- Link that stops a cabinet door at its full opening, before hinges bind or cables pull tight. The same link serves two front doors and a rear one.
- One 8 mm shoulder pin in the door, one in the shell, both upright. Each leaves 2.5 mm under its head.
- Distance between pins with the door shut: 70 mm in front, 56 mm at the rear. With the door open: 218 mm on all three.
- The link must turn freely on both pins and slide along the shell's pin.
- Load: a 100 N shove at the door's free side pulls the link with up to 900 N.
- Indoors, unlubricated. 300 a year.

The pin distances change from 56 to 218 mm, so the link has a round hole at one end and a long slot for the other pin. The slot's centres run from 50 to 218 mm. The pin never reaches the near end with the door shut, and the far end is the stop.

It is a flat strip, 14 mm wide with round ends, laser cut from 2 mm galvanised DX51D. The zinc needs no coat that the pins would rub off. At 2 mm it has 0.5 mm of play under the pin heads, and hole and slot are 8.3 mm wide for the 8 mm pins.

The smallest section in tension is beside the slot: two strips of 2.85 × 2 mm, 11.4 mm² together. At 900 N that is about 79 MPa, well within this steel. The metal beyond the pins, 2.85 mm at the round hole and 4.85 mm at the slot's end, also bends, and has to be proved by a test.

The part in OpenSCAD (millimetres):

```openscad
// Door stay.
// The end of its slot stops a door before the hinges bind or the leads are taut

$fn = 96;

STAY_W = 14;
STAY_T = 2;
STAY_SLOT = [50, 218];
STAY_PIN_D = 8;

eps = 0.01;

// Slot between two centres.
module oblong(a, b, width) {
    hull()
        for (p = [a, b])
            translate(p) circle(d = width);
}

module door_stay() {
    difference() {
        linear_extrude(STAY_T)
            oblong([0, 0], [STAY_SLOT[1] + STAY_T, 0], STAY_W);
        translate([0, 0, -eps])
            cylinder(d = STAY_PIN_D + 0.3, h = STAY_T + 2 * eps);
        translate([0, 0, -eps])
            linear_extrude(STAY_T + 2 * eps)
                oblong([STAY_SLOT[0], 0], [STAY_SLOT[1], 0], STAY_PIN_D + 0.3);
    }
}

door_stay();
```
